One side of a cargo drone stands on this piece, which must reach the ground along its length and join the frame at two points. Take the middle of the ground member's axis as datum: two frame sockets with 25.2 mm bores, 46 mm deep, meet the frame 591 mm up, 94 mm inboard and 173 mm fore and aft, leaning 17° fore and aft and 9° sideways so that they spread toward the ground. Cross-brace fittings with 25.2 mm bores sit 339 mm up, each with two M4 bolts 44 mm apart; each socket has one M4 bolt 30 mm from its top. A socket is slid on its leg first, and then bolted to the frame. Rubber sleeves of 24.4 mm bore are pushed on from the ends. A 3 g landing puts 590 N on each corner, on grass or gravel. The shop needs 100 a year.

Two legs and a skid could be three tubes with two joints at the corners, just where the landing load comes in. I bend one 25 x 2 mm tube of 6061 instead, in temper T4, and age it to T6 afterwards. Annealed tube would not do: ageing hardens it only after solution treatment and a quench. The bends have a 62 mm radius on the axis, about 2.5 diameters.

The corners lie 356 mm fore and aft, and each leg runs 618 mm from there into its socket.

For strength I ignore the help of brace and skid. The corner then stands 190 mm off the point where the leg leaves its socket: 590 N x 0.19 m = 112 N·m, over 770 mm³, is 146 MPa. Yield is 276 MPa.

Each leg has three 4.5 mm cross holes, drilled in a jig after bending so that they match the fittings. The outside stays smooth for the rubber sleeves.

The model, in OpenSCAD:

```openscad
/*
Leg: both legs of a side and their skid, in one tube.

The origin is the middle of the skid's axis. X runs along the skid, and Y rises between the legs, leaning 9 degrees inboard.
The constants for the frame, skid and brace are measured from the ground under the drone's middle.
*/

$fn = 192;
eps = 0.01;

CLEAR = 4.5;  // M4 clearance hole, ISO 273 medium
FRAME_Z = 654;
FRAME_H = 60;
HALF_H = FRAME_H / 2;
TRAY_T = 2;
TRAY_Z = -HALF_H - TRAY_T;
SKID_Z = 23;
SKID_CORNER_Y = 356;
SPLAY = 9;
RAKE = 17;
LEG_D = 25;
LEG_WALL = 2;
FOOT_R = 62;
SOCKET_T = 8;
SOCKET_BOLT = 30;
BRACE_Z = 362;
TEE_BOLTS = [-22, 22];
LEG_RISE = cos(SPLAY) * cos(RAKE);  // height gained per mm of leg
SOCKET_Z = FRAME_Z + TRAY_Z - SOCKET_T;
LEG_TOP = (SOCKET_Z - SKID_Z) / LEG_RISE;
LEG_BRACE = (BRACE_Z - SKID_Z) / LEG_RISE;
LEG_END = round(LEG_TOP - 8);

BEND = 90 + RAKE;
BEND_SETBACK = FOOT_R * tan(BEND / 2);  // from the skid's corner to the ends of the bend

// Bolt directions, turned about the leg's axis from the normal of the tube's plane
TEE_TURN = atan2(cos(SPLAY), sin(SPLAY) * sin(RAKE));
SOCKET_TURN = atan2(sin(SPLAY), -cos(SPLAY) * sin(RAKE));


module both_sides() {
    children();
    mirror([1, 0, 0]) children();
}


// Y up the leg from the skid's corner, X outward.
module leg_frame() {
    translate([SKID_CORNER_Y, 0, 0]) rotate([0, 0, RAKE]) children();
}


module bent_rod(d, over = 0) {
    // skid
    rotate([0, 90, 0])
        cylinder(d = d, h = 2 * (SKID_CORNER_Y - BEND_SETBACK + eps), center = true);

    both_sides() {
        // foot
        translate([SKID_CORNER_Y - BEND_SETBACK, FOOT_R, 0])
            rotate([0, 0, -90])
                rotate_extrude(angle = BEND)
                    translate([FOOT_R, 0]) circle(d = d);

        // leg
        leg_frame()
            translate([0, BEND_SETBACK - eps, 0])
                rotate([-90, 0, 0])
                    cylinder(d = d, h = LEG_END - BEND_SETBACK + eps + over);
    }
}


module bent_tube(d, bore) {
    difference() {
        bent_rod(d);
        bent_rod(bore, over = 1);
    }
}


module leg_hole(along, turn) {
    translate([0, along, 0])
        rotate([0, turn, 0])
            cylinder(d = CLEAR, h = LEG_D + 2, center = true);
}


difference() {
    bent_tube(LEG_D, LEG_D - 2 * LEG_WALL);

    both_sides() leg_frame() {
        for (x = TEE_BOLTS) leg_hole(LEG_BRACE + x, TEE_TURN);
        leg_hole(LEG_TOP - SOCKET_BOLT, SOCKET_TURN);
    }
}
```
